- Closes the end of a 60.3 mm square steel tube with a 2.5 mm wall, and lets it be screwed endways against the flat side of another such tube.
- It is welded to the first tube.
- A single M10 screw comes through the second tube on the common centre line, tightened to 35 N m. Its tip reaches 17 mm past the face where the two meet and needs free space there.
- A 5 × 20 mm spring pin, 20 mm from the screw, stops the tube from turning. It must stand out 5 mm into the second tube's wall.
- 1,280 a year, for a dry factory hall.

The plate is a nut, an end cap and a pin holder in one. It has the tube's own outline, 60.3 mm square with 5 mm corners, so it doesn't stand proud of the tube and the weld follows the tube's edge.

At 35 N m the M10 screw pulls about 35 / (0.2 × 0.010) = 17.5 kN. In 12.7 mm of S235 the thread fills about 7/8 of the cylinder on which it is sheared, 0.875 × π × 10 × 12.7 = 349 mm². That makes 50 MPa, where S235 yields in shear at about 0.58 × 235 = 136 MPa, so plain weldable steel will do without an insert. The thread goes right through, which lets the screw's tip run out into the hollow tube.

The 5 mm pin hole is also drilled through, 20 mm from the centre. With 5 mm of the pin standing out, the plate's whole thickness grips it.

The outline is laser-cut from 12.7 mm plate, then drilled and tapped in a jig that fixes the distance from screw to pin.

CAD program (CadQuery, mm):

```python
"""Nut plate. Its face at z = 0 is welded to the first tube; the one at z = 12.7 meets the second."""

import cadquery as cq

INCH = 25.4
BAR = 12.7
TUBE, TUBE_R = 2.375 * INCH, 5  # the stock size nearest to 60 square
NODE_SCREW_D = 10
NODE_PIN_D = 5
NODE_PIN_Z = -20

plate = (  # welded on each end of a cross tube
    cq.Workplane("XY")
    .box(TUBE, TUBE, BAR, centered=(True, True, False))
    .edges("|Z")
    .fillet(TUBE_R)
    .faces(">Z")
    .workplane(origin=(0, 0, BAR))
    .hole(NODE_SCREW_D)
    .moveTo(0, NODE_PIN_Z)
    .hole(NODE_PIN_D)
)

result = plate
```
